Design the fixed inner ring of a crossed roller bearing, with z = 0 at its rear face and z forward.

- 38 rollers, 6.35 x 6.15 mm, run on an 85 mm circle at z = 6. The outer ring is whole, so rollers and spacers must enter through this part.
- A closing piece, 8.98 mm across, then fills the entry along a radius. A 2 x 14 dowel parallel to the bearing's axis holds it, 35.75 mm out and 1.7 aside. The dowel must come out again for service.
- Outer ring's bore: 85.5 mm.
- Seal lip: runs on 84 mm at z = 13.4.
- A toothed sleeve, 63.5 mm across, passes through from behind. Its diaphragm lies at z = -0.7.
- A toothed ring sits in front: spigot 67.98 mm, 2.5 long, with an O-ring of 1 mm cord. Sixteen M4 bolts and four M3 screws hold it on a 77 mm circle.
- Tilting moment: 258 Nm.

The rollers decide this ring. Lying at 45 degrees, one measures at most 8.84 across its corners, so the entry is a 9 mm hole from the bore, with a lead-in. It lies midway between two M4 threads.

I choose 100Cr6, forged, then turned, drilled and tapped soft. The raceway is induction hardened, and so is the 84 mm land, to at least 45 HRC, or the seal's lip would wear a groove in it. The land's case stays under 0.8 deep, as the M4 threads lie 1.5 beneath. All else stays soft. The raceway is ground with the closing piece pinned in, so rollers meet no step. The 67 mm bore clears the sleeve, and the ring is 19.2 high. The M4 holes are threaded 7 deep and stop 1.3 short of the raceway.

The dowel's hole is reamed 14.5 deep from the rear. Two lugs of soft steel, staked 0.35 over its mouth, keep the dowel from dropping onto the diaphragm. A 1.4 mm hole from the front lets a punch drive it out. In front, a 68 mm seat takes the spigot, with a corner groove 0.8 deep for the O-ring.

The part in CadQuery (millimetres):

```python
"""Inner ring. Inner raceway, seal land, the circular spline's seat and threads, and the loading hole on +x. z = 0 is the rear face."""

import cadquery as cq
from math import radians, sqrt, tan

INNER_PCD, INNER_HOLES = 77, 16
BOLT_D, BOLT_PITCH = 4, 0.7
EDGE, LEAD, BREAK = 0.5, 0.3, 0.2  # chamfers: of pilots, of small seats, of other edges
DRILL_POINT = 140
SCREWS = 4
SCREW_D = 3
SCREW_PITCH = 0.5
HEAD_H = 3
SCREW_THREAD, SCREW_DRILLED = 6, 7.5
FLANGE_T = 3.3
PILOT_H = 0.8
DIAPHRAGM_Z = FLANGE_T + PILOT_H  # its front face
SPIGOT_D, SPIGOT_H = 68, 2.5
INNER_D, INNER_BORE, INNER_H, INNER_GAP = 84, 67, 19.2, 0.7  # the gap is the diaphragm's room to flex by 0.1
BOLT_THREAD, BOLT_DRILLED = 7, 9.2
ROLLER_PCD = 85
ROLLER_D = 6.35
RING_GAP, LIP_W = 0.5, 0.9      # between the rings' lips, and the width of the inner ring's front lip
LIP_D = ROLLER_PCD - RING_GAP
RACE_Z = 7.5                    # roller plane above the outer ring's rear face
RACE_DEPTH = ROLLER_D / sqrt(2)  # from the pitch circle to the point of each 90 degree groove
RELIEF_R = 0.5                  # grinding relief and grease channel at that point, round so that the quench starts no crack
SEAT_END = 0.3
PLUG_D = 9
PIN_D, PIN_L, PIN_AT = 2, 14, (35.75, 1.7)  # ISO 2338 m6 in H7, off the plug's middle so that this goes back only as it was ground
PIN_CORE, PIN_REAMED, PIN_DRILLED = PIN_D - 0.2, 14.5, 15.2  # the pin stops at the reamed end
PIN_SUNK = PIN_REAMED - PIN_L
LUG_REACH, DENT_D, DENT_H, DENT_PITCH = 0.35, 1.2, 0.3, 3.4  # each lug's reach into the hole, and the dents of the two-point punch
KNOCK_D, KNOCK_DEPTH, KNOCK_AT = 1.4, 5, (36.4, PIN_AT[1])  # clear of the O-ring's groove: a 1 mm punch drives the pin out from the front
SEAL_LEAD = 1                   # length of the 27 degree lead-ins for its skin and its lip
FRONT_GROOVE_W = 1.35
FRONT_GROOVE_H = 0.8
FLEX_Z = HEAD_H
OUTER_Z = FLEX_Z + FLANGE_T
INNER_Z = FLEX_Z + DIAPHRAGM_Z + INNER_GAP
ROLLER_Z = OUTER_Z + RACE_Z
INNER_FIRST = 180 / INNER_HOLES
PLUG_TURN = 180 / SCREWS        # the loading hole lies midway between two screws


def blind_thread(d, pitch, depth, drilled):
    """The room of a blind tapped hole, from z = 0 down: chamfer, thread, core hole and drill point."""
    core = (d - pitch) / 2
    return (
        cq.Workplane("XZ")
        .polyline([(0, 0), (0, -drilled - core / tan(radians(DRILL_POINT / 2))), (core, -drilled), (core, -depth),
                   (d / 2, -depth), (d / 2, -BREAK), (d / 2 + BREAK, 0)])
        .close()
        .revolve(360, (0, 0, 0), (0, 1, 0))
        .val()
    )


def race(face_d, z):
    """The flanks of a 90 degree raceway in a face of that diameter, as (r, z): lower lip, the two ends at the relief, upper lip."""
    way = 1 if face_d > ROLLER_PCD else -1
    point = ROLLER_PCD / 2 + way * RACE_DEPTH
    lower = [(face_d / 2, abs(point - face_d / 2)), (point - way * RELIEF_R, RELIEF_R)]
    return [(r, z - h) for r, h in lower] + [(r, z + h) for r, h in reversed(lower)]


staked = True

rim, bore, seat, groove = INNER_D / 2, INNER_BORE / 2, SPIGOT_D / 2, SPIGOT_D / 2 + FRONT_GROOVE_W
groove_floor, seat_floor, race_z = INNER_H - FRONT_GROOVE_H, INNER_H - SPIGOT_H - SEAT_END, ROLLER_Z - INNER_Z
lip, raceway = LIP_D / 2, race(LIP_D, race_z)
lip_top, pin_core = raceway[-1][1] + LIP_W, PIN_CORE / 2

ring = (
    cq.Workplane("XZ")
    .moveTo(bore, EDGE)
    .lineTo(bore + EDGE, 0)
    .lineTo(lip - LEAD, 0)
    .lineTo(lip, LEAD)
    .lineTo(*raceway[0])
    .lineTo(*raceway[1])
    .threePointArc((raceway[1][0] - RELIEF_R, race_z), raceway[2])
    .lineTo(*raceway[3])
    .lineTo(lip, lip_top)
    .lineTo(rim, lip_top)
    .lineTo(rim, INNER_H - SEAL_LEAD)
    .lineTo(rim - EDGE, INNER_H)
    .lineTo(groove, INNER_H)
    .lineTo(groove, groove_floor)
    .lineTo(seat + LEAD, groove_floor)
    .lineTo(seat, groove_floor - LEAD)
    .lineTo(seat, seat_floor)
    .lineTo(bore, seat_floor)
    .close()
    .revolve(360, (0, 0, 0), (0, 1, 0))
)

front = cq.Workplane("XY", origin=(0, 0, INNER_H))
bolt_hole = blind_thread(BOLT_D, BOLT_PITCH, BOLT_THREAD, BOLT_DRILLED)
screw_hole = blind_thread(SCREW_D, SCREW_PITCH, SCREW_THREAD, SCREW_DRILLED)
ring = ring.cut(
    front.polarArray(INNER_PCD / 2, INNER_FIRST, 360, INNER_HOLES).eachpoint(lambda loc: bolt_hole.moved(loc), True)
)
ring = ring.cut(
    front.polarArray(INNER_PCD / 2, -PLUG_TURN, 360, SCREWS).eachpoint(lambda loc: screw_hole.moved(loc), True)
)

ring = ring.cut(cq.Workplane("YZ", origin=(0, 0, race_z)).circle(PLUG_D / 2).extrude(lip + 1))
lead_in = cq.Solid.makeCone(
    PLUG_D / 2, PLUG_D / 2 + 1, 1, cq.Vector(bore + LEAD, 0, race_z), cq.Vector(-1, 0, 0)
)  # lead-in for rollers and plug
ring = ring.cut(cq.Workplane(obj=lead_in))

pin_hole = (
    cq.Workplane("XZ", origin=(*PIN_AT, 0))
    .polyline([(0, 0), (PIN_D / 2 + BREAK, 0), (PIN_D / 2, BREAK), (PIN_D / 2, PIN_REAMED), (pin_core, PIN_REAMED),
               (pin_core, PIN_DRILLED), (0, PIN_DRILLED + pin_core / tan(radians(DRILL_POINT / 2)))])
    .close()
    .revolve(360, (0, 0, 0), (0, 1, 0))
)
ring = ring.cut(pin_hole)
ring = ring.cut(cq.Workplane("XY", origin=(*KNOCK_AT, INNER_H)).circle(KNOCK_D / 2).extrude(-KNOCK_DEPTH))

if staked:
    lugs = cq.Sketch().circle(PIN_D / 2).rect(2 * PIN_D, PIN_D - 2 * LUG_REACH, mode="s")
    ring = ring.union(cq.Workplane("XY", origin=(*PIN_AT, BREAK)).placeSketch(lugs).extrude(PIN_SUNK - BREAK))
    dent = cq.Solid.makeCone(DENT_D / 2, 0, DENT_H)
    ring = ring.cut(
        cq.Workplane("XY", origin=(*PIN_AT, 0))
        .rarray(1, DENT_PITCH, 1, 2)
        .eachpoint(lambda loc: dent.moved(loc), True)
    )

result = ring
```
